At each of three arm tips in a window regulator, this piece carries a plastic slider that must turn freely and tilt 10° each way; that makes 300,000 a year. The tip is 2.5 mm steel with a 6 mm hole, and from its face the slider's swivel centre must stand at 8 mm; the slider runs in a channel whose 10.6 mm opening has its outer edge at 4 mm and whose inside ends at 12.8 mm. A stall pushes the slider sideways with 455 N, in a wet door.

Turning and tilting together call for a ball. I make it 10 mm across, centred 8 mm above the arm, and cut it flat at 11.8 mm so that it stays inside the channel.

The neck is 8.5 mm. Tilted 10°, its side reaches 4.25 / cos 10° + 4 x tan 10° = 5.0 mm from the centre at the channel's outer edge, where 5.3 mm is free. The ball stands 0.75 mm proud of the neck all round, enough for a slider to snap behind.

The 6 mm tail fills the arm's hole and is upset behind it to 7.5 mm. If the shoulder gave no help, the tail would see 455 N x 8 mm / 21.2 mm³ = 172 MPa. The neck's broad shoulder on the sheet lowers that.

C10C is cold headed for this: the tail is extruded, then the ball is upset between two dies. Zinc plating comes before riveting.

The part in CadQuery (millimetres):

```python
"""Slider pin."""

import cadquery as cq

ARM_T = 2.5
BALL_D, BALL_Z, BALL_TOP, PIN_D, PIN_END = 10, 8, 11.8, 8.5, 6
PIN_TAIL = (7.5, 1.2)


def upset(size, z):
    """The head that riveting leaves under level z."""
    d, h = size
    return (
        cq.Workplane("XY", origin=(0, 0, z))
        .circle(d / 2)
        .extrude(-h)
        .edges("<Z")
        .fillet(h / 2)
    )


def ball_pin(tail_d, tail_l):
    """The slider pin with a tail of that size."""
    above = cq.Workplane("XY", origin=(0, 0, BALL_TOP)).box(
        2 * BALL_D, 2 * BALL_D, BALL_D, centered=(True, True, False)
    )
    ball = cq.Workplane("XY", origin=(0, 0, BALL_Z)).sphere(BALL_D / 2).cut(above)
    shank = cq.Workplane("XY").circle(PIN_D / 2).extrude(BALL_Z)
    tail = cq.Workplane("XY").circle(tail_d / 2).extrude(-tail_l)
    return ball.union(shank).union(tail)


result = ball_pin(PIN_END, ARM_T).union(upset(PIN_TAIL, -ARM_T))
```
